When a robot's base is turned by hand past its travel, a screw head under the turntable must meet a fixed one. This part holds the fixed one, an M5 × 8 socket screw with a 2.7 mm lock nut, upright on the base's flat shelf, 71 mm from the turning axis.

The moving head is 8.5 mm across and sweeps from 9.3 to 14.3 mm above the shelf, so the holder itself must stay below that. The push is 340 N either way, along the line between two M3 threads in the shelf, which lie 30 mm to each side of the screw. On the axis side, a bearing retainer begins 7.5 mm from the screw's centre. Dry indoor use; 200 a year.

The push acts about 11.5 mm above the shelf, along the line of the threads, so it tries to tip the part over its end. A plain bar 70 mm long answers that: 340 × 11.5 / 65 = 60 N on the far screw, which an M3 holds easily. It is milled from 6061 bar, with no special tool.

The height settles where the heads meet. At 6 mm, plus 2.7 mm of nut and a 5 mm head, the fixed head stands from 8.7 to 13.7 mm and overlaps the moving one by 4.4 mm. The bar's own top stays 3.3 mm below the sweep. The middle hole is threaded M5 right through, and the screw uses 5.3 mm of it.

The bar is 8 mm wide, which leaves 3.5 mm to the retainer. Its two M3 heads are sunk 3 mm, flush with the top.

The model, in FreeCAD:

```python
"""Stop bar."""

import FreeCAD as App
import Part
from FreeCAD import Vector

CLEARANCE = {2: 2.4, 2.5: 2.9, 3: 3.4, 4: 4.5, 5: 5.5, 6: 6.6, 8: 9}
HEAD_SEAT = {2: 4.4, 2.5: 5, 3: 6, 4: 8, 5: 9.5, 6: 11}
LEAD = 0.5
BAR_SIZE = (8, 70, 6)
BAR_HOLES = [(0, -30), (0, 30)]


def drill(part, points, d, start, end):
    for x, y in points:
        part = part.cut(Part.makeCylinder(d / 2, abs(end - start), Vector(x, y, min(start, end))))
    return part


def counterbore(part, points, size, start, seat, end):
    part = drill(part, points, HEAD_SEAT[size], start, seat)
    return drill(part, points, CLEARANCE[size], seat, end)


def break_edges(part, at, size=LEAD):
    """Chamfers the edges of the face at that end."""
    return part.makeChamfer(size, [e for e in part.Edges if abs(e.CenterOfMass.z - at) < 0.01])


width, length, height = BAR_SIZE
bar = Part.makeBox(width, length, height, Vector(-width / 2, -length / 2, 0))
bar = bar.makeFillet(1.5, [e for e in bar.Edges if abs(e.CenterOfMass.z - height / 2) < 0.01])
bar = break_edges(bar, height)
bar = counterbore(bar, BAR_HOLES, 3, height, height - 3, 0)
bar = drill(bar, [(0, 0)], 5, 0, height)

result = bar
Part.show(result)
```
